A robot's skirt and torso are separate shells that meet at the waist with a 2 mm gap. Each hangs on the frame at its own height, and the gap must stay free to open and close a little. We need a part that keeps their front halves flush and blocks the view through the gap.

Take the gap's middle as datum. The skirt's edge is 1 mm below it and the torso's 1 mm above. Both are 3 mm ABS. Their outside at the datum is half an oval, 151 mm to either side and 77 mm to the front, and 10 mm above it is about 1 mm larger all round. The back halves begin at the middle plane.

The part stays with the skirt, and the torso is set over it from the front. Guests may push the waist with 75 N. Inside, the ribs behind the skirt's side seams end 18 mm below the datum, and the loudspeaker 20 mm below it. The back halves have a band of the same height and depth, which begins half a degree behind the middle plane. 120 a year, indoors.

The walls are almost upright here: over 10 mm each way they move by little more than 1 mm. A flat band with square edges therefore fits, and I rout it from 20 mm ABS sheet with no forming tool. A laser would melt and char ABS this thick, and give off toxic fumes.

The 20 mm thickness, centred on the gap, laps each shell by 9 mm. The lower half is bonded to the skirt, ABS to ABS. The upper half only backs the torso, which stays free to move up and down.

The outer edge follows the smallest inside outline of both shells over that height, less 0.2 mm. The torso then slips over it without being spread, and the skirt side has room for glue. The edge is made of short arcs, so the cut runs smoothly.

The band is nearly 10 mm deep, so it holds the thin edges in line when someone leans on the waist. Its outer edge stops half a degree, or 1.3 mm, short of the middle plane at each end. The ends are cut square to that edge, so their inner corners pass the plane by about 0.4 mm, but stay over 0.5 mm clear of the back band.

The model, in build123d:

```python
"""Front waist band. The robot faces -y. The band's underside is at z = 0, so the gap's middle is at z = 10."""

import functools
import math
from build123d import *

WALL = 3
BOND = 0.1  # glue line
WAIST_GAP = 2
SKIRT = [(28, 280, 280, 280, 2, 2), (42, 302, 302, 302, 2, 2), (60, 323, 323, 323, 2, 2), (84, 333, 333, 333, 2, 2), (105, 324, 323, 325, 2, 2),
         (130, 300, 296, 304, 2, 2), (160, 264, 256, 268, 2, 2), (190, 229, 215, 233, 2, 2.05), (220, 198, 181, 201, 2, 2.1), (250, 176, 155, 176, 2, 2.2),
         (285, 164, 139, 160, 2, 2.3), (320, 164, 132, 155, 2, 2.3), (371, 175, 133, 157, 2, 2.35), (430, 194, 134, 165, 2, 2.4), (490, 212, 133, 175, 2, 2.5),
         (535, 218, 128, 176, 2, 2.5), (580, 209, 118, 165, 2, 2.5), (620, 191, 104, 146, 2, 2.5), (660, 168, 86, 124, 2, 2.5), (700, 153, 78, 114, 2, 2.5),
         (730, 151, 77, 113, 2, 2.5)]
WAIST_Z = SKIRT[-1][0]
TRUNK = [SKIRT[-1], (760, 154, 81, 112, 2.1, 2.5), (790, 164, 91, 112, 2.3, 2.5), (830, 182, 106, 114, 2.5, 2.5), (870, 198, 118, 116, 2.6, 2.5),
         (905, 206, 121, 116, 2.6, 2.5), (935, 204, 114, 110, 2.6, 2.5), (958, 184, 99, 98, 2.5, 2.4), (975, 140, 82, 83, 2.3, 2.3), (985, 96, 70, 71, 2.1, 2.1),
         (992, 67, 66, 66, 2, 2)]
BAND_H, BAND_DEPTH = 20, 10  # laps the waist
AROUND = [2 * math.pi * (k % 48) / 48 for k in range(49)]


def blend(rows, count):
    """Rows at even steps, on smooth curves through the given ones."""
    steps = [math.dist(a, b) for a, b in zip(rows, rows[1:])]
    rates = [[(v - u) / h for u, v in zip(a, b)] for a, b, h in zip(rows, rows[1:], steps)]
    slopes = [rates[0], *([(p * k + q * h) / (h + k) for p, q in zip(a, b)] for a, b, h, k in zip(rates, rates[1:], steps, steps[1:])), rates[-1]]
    out = []
    for i in range(count):
        s, k = i * sum(steps) / (count - 1), 0
        while k < len(steps) - 1 and s > steps[k]:
            s, k = s - steps[k], k + 1
        t, h = s / steps[k], steps[k]
        out.append([(1 + 2 * t) * (1 - t) ** 2 * a + t * (1 - t) ** 2 * h * p + t * t * (3 - 2 * t) * b + t * t * (t - 1) * h * q
                    for a, b, p, q in zip(rows[k], rows[k + 1], slopes[k], slopes[k + 1])])
    return out


def inside(rings, wall):
    """The flat rings of points that lie a wall's thickness within the given ones."""
    inner = []
    for ring, before, after in zip(rings, [rings[0], *rings], [*rings[1:], rings[-1]]):
        middle, points = (ring[12] + ring[36]) / 2, []
        up = (ring[12] - ring[36]).cross(ring[0] - ring[24])
        for k in range(48):
            along = ring[k + 1] - ring[(k - 1) % 48] if k % 24 != 12 else ring[0] - ring[24]
            normal, across = along.cross(after[k] - before[k]).normalized(), along.cross(up).normalized()
            points.append(ring[k] + across * math.copysign(1, across.dot(middle - ring[k])) * wall / abs(normal.dot(across)))
        inner.append([*points, points[0]])
    return inner


def surface(rings):
    return Face.make_surface_from_array_of_points(rings, tol=0.1, min_deg=3, max_deg=3)


def skin(rings, wall=0):
    """A smooth solid through flat rings of points; with a wall, the room inside it."""
    face = surface(inside(rings, wall))
    return Solid(Shell([face, *(Face(Wire(edge)) for edge in face.edges() if edge.is_closed)]))


def upright_rings(rows, count):
    rings = []
    for z, half, front, back, full_front, full_back in blend(rows, count):
        ring = []
        for t in AROUND:
            depth, n = (back, full_back) if math.cos(t) > 0 else (front, full_front)
            r = (abs(math.cos(t)) ** n + abs(math.sin(t)) ** n) ** (-1 / n)
            ring.append(Vector(half * r * math.sin(t), depth * r * math.cos(t), z))
        rings.append(ring)
    return rings


@functools.cache
def skirt_body(wall=0):
    return skin(upright_rings(SKIRT, 80), wall)


def reach(room, start, way):
    """How far a room extends from a point within it."""
    return max((point - Vector(start)).dot(Vector(way)) for point, _ in room.find_intersection_points(Axis(start, way)))


def evenly(start, end, count):
    return [start + k * (end - start) / count for k in range(count + 1)]


def heading(angle):
    return Vector(math.cos(math.radians(angle)), math.sin(math.radians(angle)))


def rib(line, depth, thickness):
    """Cut from thick sheet; its back follows the line's points in arcs, anticlockwise, two glue lines away."""
    inward = [Vector(0, 0, 1).cross(after - before).normalized() for before, after in zip([line[0], *line], [*line[1:], line[-1]])]
    back, front = ([point + way * offset for point, way in zip(line, inward)] for offset in (2 * BOND, depth))
    with BuildPart() as strip:
        with BuildSketch():
            with BuildLine():
                for points in (back, front):
                    for k in range(0, len(line) - 1, 2):
                        ThreePointArc(*points[k:k + 3])
                for end in (0, -1):
                    Line(back[end], front[end])
            make_face()
        extrude(amount=thickness)
    return strip.part


@functools.cache
def trunk_body(wall=0):
    return skin(upright_rings(TRUNK, 40), wall)


start = 180

rooms = [(body(WALL), WAIST_Z + side * rise) for body, side in ((trunk_body, 1), (skirt_body, -1)) for rise in (WAIST_GAP, BAND_H / 2)]
line = [way * min(reach(room, (0, 0, z), way) for room, z in rooms) for way in map(heading, evenly(start + 0.5, start + 179.5, 48))]

result = rib(line, BAND_DEPTH, BAND_H)
```
